A drone's battery pack is switched on by a button in its sloping top cover. The button must feel crisp, must not rattle and must never fall out.

Measured from a flat seat inside the cover, with a 2 mm peg pointing down from it:
- The button's window is centred 14.5 mm from the peg. It is 6.0 x 11.9 mm with rounded ends, the long side across.
- The cover's outside is 2 mm above the seat at the window's middle and falls about 10° to either side and 2° toward the peg. The button should lie flush.
- The cover's underside is 0.8 mm above the seat at the window's middle and 0.25 mm above it at the peg, and falls likewise to either side.
- A small switch stands under the window's middle. Its tip is 1.1 mm below the seat and needs 0.3 mm of travel.
- The button's own resistance should stay under 0.5 N, so that the switch is felt.
- Outdoor use, thousands of presses, 100,000 a year.

A loose button with its own spring would rattle and add a part. Here button, spring arm and mounting eye are one moulding in PC-ABS.

The arm is 2.4 mm wide and 1.1 thick, with 8.8 mm free between eye and button. Pressing 0.3 mm takes about 0.3 N, which leaves the feel to the switch. The stress is 0.3 x 12.2 / (2.4 x 1.1² / 6) ≈ 8 N/mm², low enough for many presses.

The eye has a 2.04 mm hole, slips over the peg and is glued there. The button is 5.6 x 11.5 mm, 0.2 mm clear of its window all round. Its top follows the cover's slopes. A rim 0.6 mm wider than the button stays under the cover, so it cannot come out even if the glue lets go.

The eye is 4.6 mm across, and at its sides the cover's underside falls to 0.15 mm below the seat. An eye level with the arm would meet the cover there and never reach its seat. So the eye is as thick as the arm but lies 0.3 mm lower, 0.15 mm clear of the cover. It meets the seat by the arm's end on one side of the peg and by a pad 1.6 mm wide on the other.

The rim's top lies 0.5 mm below the seat, which leaves 0.15 mm to the cover at the rim's ends. At 0.3 mm below the seat, they would overlap the cover by up to 0.05 mm.

The head is hollowed to 1.2 mm walls against sink marks, and a 1.8 mm post in the hollow reaches down to the switch.

The model, in build123d:

```python
"""Power button, where it sits in the drone: z is up, the peg is at x = 46, y = 0, and its seat at z = 73.6."""

import functools
import math
from build123d import *

DRAFT = 1.0
SLIGHT = 0.6  # draft of the flanks, ribs and bosses
HALF_WIDTH, WIDEST_Z = 22, 38  # half width of the drone's body, and the height at which it is measured
SEAM_REAR_Z = 24.8
SEAM_FRONT_Z = 51.6
BACK = [(0, 0, -76.5, 76.3, 76.1, 79, 73.8, 100), (14.5, 16.7, -76, 74, 73.3, 77, 71.5, 95.8), (23, 23, -72.6, 69.9, 69.2, 69, 68.4, 81)]
CROWN_X, TAIL_R, NOSE_ROUND_Z = 20, 5, 55
BUTTON_X, BUTTON_SIZE, BUTTON_PEG_X, BUTTON_Z = 31.5, (5.6, 11.5), 46, (72.5, 73.6)


def lean(height, draft=DRAFT):
    return abs(height) * math.tan(math.radians(draft))


def outline(corners, inset=0, plane=Plane.XY, fall=0):
    """A closed wire through corners (x, y) or (x, y, radius), moved inward by inset; it falls by an angle toward +y."""
    points = [Vector(*c[:2]) for c in corners]
    hand = math.copysign(1, sum(a.cross(b).Z for a, b in zip(points, points[1:] + points[:1])))
    runs = []
    for k, corner in enumerate(corners):
        a, b = (points[k] - points[k - 1]).normalized(), (points[(k + 1) % len(points)] - points[k]).normalized()
        turn = math.atan2(a.cross(b).Z, a.dot(b))
        point = points[k] + Vector(0, 0, hand).cross(a + b) * (inset / (1 + a.dot(b)))
        if len(corner) > 2:
            r = max(corner[2] - inset * hand * math.copysign(1, turn), 0.25)
            reach, bulge = r * abs(math.tan(turn / 2)), r / math.cos(turn / 2) - r
            runs.append([point - a * reach, point + (b - a).normalized() * bulge, point + b * reach])
        else:
            runs.append([point])
    runs = [[plane.from_local_coords((p.X, p.Y, -p.Y * lean(1, fall))) for p in run] for run in runs]
    edges = []
    for run, after in zip(runs, runs[1:] + runs[:1]):
        edges += [Edge.make_three_point_arc(*run)] if len(run) > 1 else []
        edges += [Edge.make_line(run[-1], after[0])] if (run[-1] - after[0]).length > 1e-5 else []
    return Wire(edges)


def faceted(wires):
    """A ruled loft through wires of as many edges, with plane faces wherever two lines lie in one plane."""
    faces = [Face(wires[0]), Face(wires[-1])]
    for first, second in zip(wires, wires[1:]):
        for a, b in zip(first.edges(), second.edges()):
            corners = [a @ 0, a @ 1, b @ 1, b @ 0]
            flat = a.geom_type == b.geom_type == GeomType.LINE and abs((a % 0).cross(corners[3] - corners[0]).normalized().dot(corners[2] - corners[0])) < 1e-7
            faces.append(Face(Wire.make_polygon(corners)) if flat else Face.make_surface_from_curves(a, b))
    return Solid(Shell(faces))


def prism(corners, start, end, draft=0, inset=0, plane=Plane.XY):
    """The outline drawn out from start to end; its walls lean in by the draft on the way."""
    first = outline(corners, inset, plane.offset(start))
    if not draft:
        return Solid.extrude(Face(first), plane.z_dir * (end - start))
    return faceted([first, outline(corners, inset + lean(end - start, draft), plane.offset(end))])


def rect(x0, x1, y0, y1, r=None):
    return [(x, y, r) if r else (x, y) for x, y in ((x0, y0), (x1, y0), (x1, y1), (x0, y1))]


def centred(x, y, length, width, r=None):
    return rect(x - length / 2, x + length / 2, y - width / 2, y + width / 2, r)


def block(x0, x1, y0, y1, z0, z1, draft=0):
    return prism(rect(x0, x1, y0, y1), z0, z1, draft)


def post(at, d, start, end, draft=0, plane=Plane.XY):
    """A round boss or hole, d across at start, that narrows by the draft toward end."""
    base = Plane(plane.from_local_coords((at[0], at[1], start)), x_dir=plane.x_dir, z_dir=plane.z_dir * math.copysign(1, end - start))
    if not draft:
        return Solid.make_cylinder(d / 2, abs(end - start), base)
    return Solid.make_cone(d / 2, d / 2 - lean(end - start, draft), abs(end - start), base)


def cut(*shapes):
    add(list(shapes), mode=Mode.SUBTRACT)


def boss(at, d, root, end):
    """A drafted boss that is d across at its free end."""
    return post(at, d + 2 * lean(end - root, SLIGHT), root, end, SLIGHT)


def back_profile(row, inset, side):
    y_tail, y_nose, tail, z_tail, z_crown, x_brow, z_brow, nose = row
    t, low, tail_lean, nose_lean = 0.95 * inset, SEAM_REAR_Z - 2, 1.5, 2.0
    spot = lambda x, z: Vector(x, side * (y_tail + (y_nose - y_tail) * (x - tail) / (nose - tail) - 0.55 * inset * bool(y_tail)), z)
    tail_x = lambda z: tail + t + (z - SEAM_REAR_Z) * lean(1, tail_lean)
    nose_x = lambda z: nose - t - (z - SEAM_FRONT_Z) * lean(1, nose_lean)
    knee, r = z_tail - TAIL_R, TAIL_R - t
    a, b, c = spot(tail_x(low), low), spot(tail_x(knee), knee), spot(tail_x(knee) + r, z_tail - t)
    d, e = spot(CROWN_X, z_crown - t), spot(x_brow, z_brow - t)
    f, g = spot(nose_x(NOSE_ROUND_Z), NOSE_ROUND_Z), spot(nose_x(low), low)
    bend = lambda p, corner, q: Edge.make_bezier(p, corner, q, weights=[1, 0.72, 1])
    brow = spot(nose_x(z_brow - 1), z_brow - t - 0.04 * (nose - x_brow))
    return Wire([Edge.make_line(a, b), bend(b, spot(tail_x(z_tail), z_tail - t), c), Edge.make_line(c, d), Edge.make_line(d, e), bend(e, brow, f), Edge.make_line(f, g), Edge.make_line(g, a)])


@functools.cache
def back(inset=0):
    """The drone's faceted back from tail to nose; the cover's outside is part of it."""
    profiles = [back_profile(row, inset, -1) for row in BACK[:0:-1]] + [back_profile(row, inset, 1) for row in BACK]
    flanks = prism(centred(0, 0, 300, 2 * (HALF_WIDTH + lean(WIDEST_Z, SLIGHT))), 0, 90, SLIGHT, inset)
    return faceted(profiles) & flanks


def button_plan(grow=0):
    return centred(BUTTON_X, 0, BUTTON_SIZE[0] + 2 * grow, BUTTON_SIZE[1] + 2 * grow, 2.4 + grow)


z0, z1 = BUTTON_Z
with BuildPart() as button:
    add(prism(button_plan(), z1, 78, DRAFT) & back())
    add([prism(button_plan(0.6), z0, z1 - 0.5), prism(button_plan(), z0, z1), block(BUTTON_X, BUTTON_PEG_X - 1.2, -1.2, 1.2, z0, z1)])
    # the eye lies below the cover's slopes; the arm's end and a pad beyond the peg meet the seat
    add([post((BUTTON_PEG_X, 0), 4.6, z0 - 0.3, z1 - 0.3), block(BUTTON_PEG_X + 1.2, BUTTON_PEG_X + 2, -0.8, 0.8, z0, z1)])
    cut(post((BUTTON_PEG_X, 0), 2.04, z0 - 1, z1 + 1), prism(button_plan(-1.2), z0 - 0.1, z1 + 0.5, DRAFT))
    add(boss((BUTTON_X, 0), 1.8, z1 + 0.6, z0))  # presses the switch

result = button.part
```
